Each end of a robot arm's forearm tube is closed by one of these, 2,000 a year in all, and each joins the tube to an M4 screw on its axis that carries the roll drive's 1.08 N m stall torque. The tube is 20 mm outside and bored to 18.2 mm for 12 mm from its end, with opposite 4.2 mm holes centred 7.5 mm in; M4 screws lie in line with these holes, one to clamp the tube and one whose tip locks the axial screw. A thin M4 nut, 7 mm across flats, is jammed against the outer face, which should stand 1 mm beyond the tube's end.

One form serves both ends. It is turned from 6061-T6 bar, threaded M4 along its axis, then tapped M4 right across.

The body is 18.15 mm, 0.05 mm under the tube's bore, so it slides in by hand without visible play. A rim 20 mm across and 1 mm thick stops it at the tube's end and lies flush with the outside. The cross thread is 8.5 mm from the outer face, which is 7.5 mm from the tube's end. It opens on both sides, for the clamping screw and the locking screw.

Between 2 and 5 mm from the face the body is cut down to an 8 mm waist, which takes out 1.7 g. The roll torque from the jammed nut passes through it: 1,080 × 4 / 377 = 11 MPa of shear, so the waist is strong enough.

The part in build123d (millimetres):

```python
"""Tube plug."""

from functools import cache
from build123d import *

LEAD_IN = 0.3
TUBE_D = 20
TUBE_SEAT_D = 18.2
PLUG_D, PLUG_L, PLUG_RIM, PLUG_WAIST_D, PLUG_WAIST = TUBE_SEAT_D - 0.05, 12, 1, 8, (2, 5)
RADIAL_AT = 8.5


def outline(*corners):
    """A polygon; a corner's third number is its radius."""
    with BuildSketch() as sketch:
        with BuildLine():
            Polyline(*[c[:2] for c in corners], close=True)
        make_face()
        for x, y, radius in (c for c in corners if len(c) == 3):
            fillet(sketch.vertices().sort_by_distance((x, y, 0))[0], radius)
    return sketch.sketch


def holes(*spots):
    """Round holes, each x, y and diameter."""
    with BuildSketch() as sketch:
        for x, y, d in spots:
            with Locations((x, y)):
                Circle(d / 2)
    return sketch.sketch


def turned(*profile):
    """The half section (radius, z) of a round piece."""
    return Plane.XZ * outline(*profile)


@cache
def make_tube_plug():
    """Its outer face lies on z = 0, and it is tapped M4 along and across."""
    rim, body, waist, (land, ring_z) = TUBE_D / 2, PLUG_D / 2, PLUG_WAIST_D / 2, PLUG_WAIST
    with BuildPart() as plug:
        revolve(turned((2, LEAD_IN), (2 + LEAD_IN, 0), (rim, 0), (rim, PLUG_RIM), (body, PLUG_RIM), (body, land), (waist, land), (waist, ring_z), (body, ring_z),
                       (body, PLUG_L - 0.5), (body - 0.5, PLUG_L), (2, PLUG_L)), Axis.Z)
        extrude(Plane.YZ * holes((0, RADIAL_AT, 4)), rim, both=True, mode=Mode.SUBTRACT)
    return plug.part


result = make_tube_plug()
```
